A worn lifting aid has a tubular spine post that must twist and also tip fore and aft. This part holds its foot. Datum: the hinge axis, which runs across.

- Post: 22 mm, its foot 18.5 mm above the hinge on a 1.5 mm thrust washer. It turns in two polymer bushes, 25 mm outside and 15 mm long.
- A 6 × 30 mm pin crosses the post 39 mm above its foot. Twist must stop at 30° each way, and the post must not lift out.
- Hinge: two flanged bushes, 10 mm outside, 8.5 mm long plus a 1 mm flange, between fork cheeks 24.3 mm apart. The cheeks reach 10 mm round the hinge.
- A 16 mm cross tube is held 80 mm below and 9 mm behind the hinge, by a 3 mm pin.
- Back stop: the fork's upright web, its face 18.8 mm ahead of the hinge, from 58 to 106 mm below it. The part must meet it when the post leans 12° back.
- Loads: 670 N from the post at the hinge, 20 N m from the cross tube, and 30 N m when the wearer leans back on the stop.
- Free height above the hinge: 100 mm. 200 a year.

Sleeve, hub and lever lie in line, so one 6061-T6 flat bar gives all three. The sleeve is turned and bored on its end, and the lever is milled from the rest.

The sleeve is 29 mm outside on a 25 mm bore. It starts 13 mm above the hinge, 3 mm clear of the fork's cheeks. The bushes stand 44 mm apart, so the post and the cross tube together put at most 670 × 70.5 / 44 + 20,000 / 44 = 1,528 N on the lower one, or 4.6 MPa on 22 × 15 mm.

Two slots between the bushes take the cross pin. Their ends stop the twist at 30°, and their upper edges keep the post in, so one pin does both jobs.

The hub is 22 mm wide, which with both flanges leaves 0.3 mm of play. The lever is 10 mm thick and tapers from 16 to 10 mm. At its root, 30 N m on 10 × 16² / 6 = 427 mm³ gives 70 MPa. It ends in a 22 mm eye round the cross tube. At 12° back the eye's front lies 80 sin 12° − 9 cos 12° + 11 = 18.8 mm ahead of the hinge, and so meets the web.

The part in CadQuery (millimetres):

```python
"""Post socket. The post stands in it along z, and the hinge runs along x through the origin. The lever swings out behind as the wearer bends."""

from math import degrees, radians, tan
import cadquery as cq

SWING = 30
PIVOT_BUSH = 10
FORK_FILLET = 3
HINGE_HUB = 20
HUB_WIDTH = 22  # its bushes stand far apart, since they carry the post's sideways and twisting moments into the fork
SOCKET, SOCKET_FROM, SOCKET_FLOOR, SOCKET_SPAN = 29, 13, 4, 44  # it begins so far over the hinge; from bush to bush
SOCKET_TURNED = 5  # the sleeve's diameter runs on over the hub's corners, so far under the hinge
LEVER, LEVER_DROP, LEVER_SET, LEVER_WIDTHS, LEVER_EYE, LEVER_FILLET = 10, 80, 9, (16, 10), 22, 3.5  # the socket's lever holds the spreader under and behind the hinge
SPREADER = 16
SPREADER_PLAY = 0.1
SPREADER_PIN, SPREADER_PIN_SLANT = 3, 40  # the middle pin lies near the tube's neutral plane
POST_BUSH = 25
POST_BUSH_LENGTH = 15
POST_THRUST = 1.5
LEAD_IN = 0.5
STOP_PIN = 6
STOP_PIN_AT = 39
STOP_SLOT = 6.5

SOCKET_SEAT = SOCKET_FROM + SOCKET_FLOOR  # the bore's floor, over the hinge
SOCKET_TOP = SOCKET_SEAT + POST_THRUST + SOCKET_SPAN + POST_BUSH_LENGTH + 2 * LEAD_IN
STOP_SLOT_Z = SOCKET_SEAT + POST_THRUST + STOP_PIN_AT
STOP_SLOT_HALF = SWING - degrees((STOP_SLOT - STOP_PIN) / SOCKET)


def cross_bore(y, z, diameter, width):
    """Along x through a piece of that width, with a lead-in at each end."""
    end, radius = width / 2, diameter / 2
    return (
        cq.Workplane("XY", origin=(0, y, z))
        .polyline([
            (-end, 0), (-end, radius + LEAD_IN), (-end + LEAD_IN, radius),
            (end - LEAD_IN, radius), (end, radius + LEAD_IN), (end, 0),
        ])
        .close()
        .revolve(360, (0, 0, 0), (1, 0, 0))
    )


def waist(width, step):
    """Seen from behind, an outline that is only so wide under a filleted step."""
    half = [(width / 2, -2 * LEVER_DROP), (width / 2, step), (SOCKET, step), (SOCKET, SOCKET_FROM)]
    return (
        cq.Workplane("XZ", origin=(0, SOCKET, 0))
        .polyline(half + [(-x, z) for x, z in half[::-1]])
        .close()
        .extrude(2 * SOCKET)
        .edges("|Y")
        .edges(cq.selectors.BoxSelector((-width / 2 - 1, -1, step - 1), (width / 2 + 1, 1, step + 1)))
        .fillet(FORK_FILLET)
    )


def lever_blank():
    """The socket's floor, the hub under it, and the lever with its eye, seen from the side: y, z."""
    root, tip = [width / 2 for width in LEVER_WIDTHS]
    side = cq.Workplane("YZ", origin=(-HUB_WIDTH / 2, 0, 0))
    floor = side.moveTo(0, SOCKET_FROM + SOCKET_FLOOR / 2).rect(2 * SOCKET, SOCKET_FLOOR).extrude(HUB_WIDTH)
    block = side.moveTo(0, SOCKET_FROM / 2).rect(HINGE_HUB, SOCKET_FROM).extrude(HUB_WIDTH)
    hub = side.circle(HINGE_HUB / 2).extrude(HUB_WIDTH)
    arm = (
        side.polyline([(root, 0), (-root, 0), (LEVER_SET - tip, -LEVER_DROP), (LEVER_SET + tip, -LEVER_DROP)])
        .close()
        .extrude(HUB_WIDTH)
    )
    eye = side.moveTo(LEVER_SET, -LEVER_DROP).circle(LEVER_EYE / 2).extrude(HUB_WIDTH)
    return (
        floor.union(block).union(hub).union(arm).union(eye)
        .edges("|X")
        .filter(lambda e: abs(e.Center().y) < SOCKET - 1 and 1 < abs(e.Center().z) < LEVER_DROP - 1)
        .fillet(LEVER_FILLET)
    )


turned = (
    cq.Workplane("XY", origin=(0, 0, -SOCKET_TURNED))
    .circle(SOCKET)
    .circle(SOCKET / 2)
    .extrude(SOCKET_TURNED + SOCKET_FROM)
)
sleeve = (
    cq.Workplane("XY", origin=(0, 0, SOCKET_FROM))
    .circle(SOCKET / 2)
    .extrude(SOCKET_TOP - SOCKET_FROM)
    .faces(">Z")
    .chamfer(LEAD_IN)
    .faces(">Z")
    .workplane(origin=(0, 0, SOCKET_TOP))
    .cskHole(POST_BUSH, POST_BUSH + 2 * LEAD_IN, 90, depth=SOCKET_TOP - SOCKET_SEAT)
)
socket = lever_blank().intersect(waist(LEVER, -HINGE_HUB / 2)).cut(turned).union(sleeve)

slot_reach = SOCKET * tan(radians(STOP_SLOT_HALF))
slot = (
    cq.Workplane("XY", origin=(0, 0, STOP_SLOT_Z - STOP_SLOT / 2))
    .polyline([(0, 0), (SOCKET, -slot_reach), (SOCKET, slot_reach)])
    .close()
    .extrude(STOP_SLOT)
)
slot_end = cq.Workplane("YZ", origin=(0, 0, STOP_SLOT_Z)).cylinder(2 * SOCKET, STOP_SLOT / 2)
for turn in (0, 180):
    socket = socket.cut(slot.rotate((0, 0, 0), (0, 0, 1), turn))
for side in (1, -1):
    socket = socket.cut(slot_end.rotate((0, 0, 0), (0, 0, 1), side * STOP_SLOT_HALF))

spreader_pin = (
    cq.Workplane("XY")
    .cylinder(2 * LEVER_EYE, SPREADER_PIN / 2)
    .rotate((0, 0, 0), (1, 0, 0), SPREADER_PIN_SLANT - 90)
    .translate((0, LEVER_SET, -LEVER_DROP))
)
socket = (
    socket.cut(cross_bore(0, 0, PIVOT_BUSH, HUB_WIDTH))
    .cut(cross_bore(LEVER_SET, -LEVER_DROP, SPREADER + SPREADER_PLAY, LEVER))
    .cut(spreader_pin)
)

result = socket
```
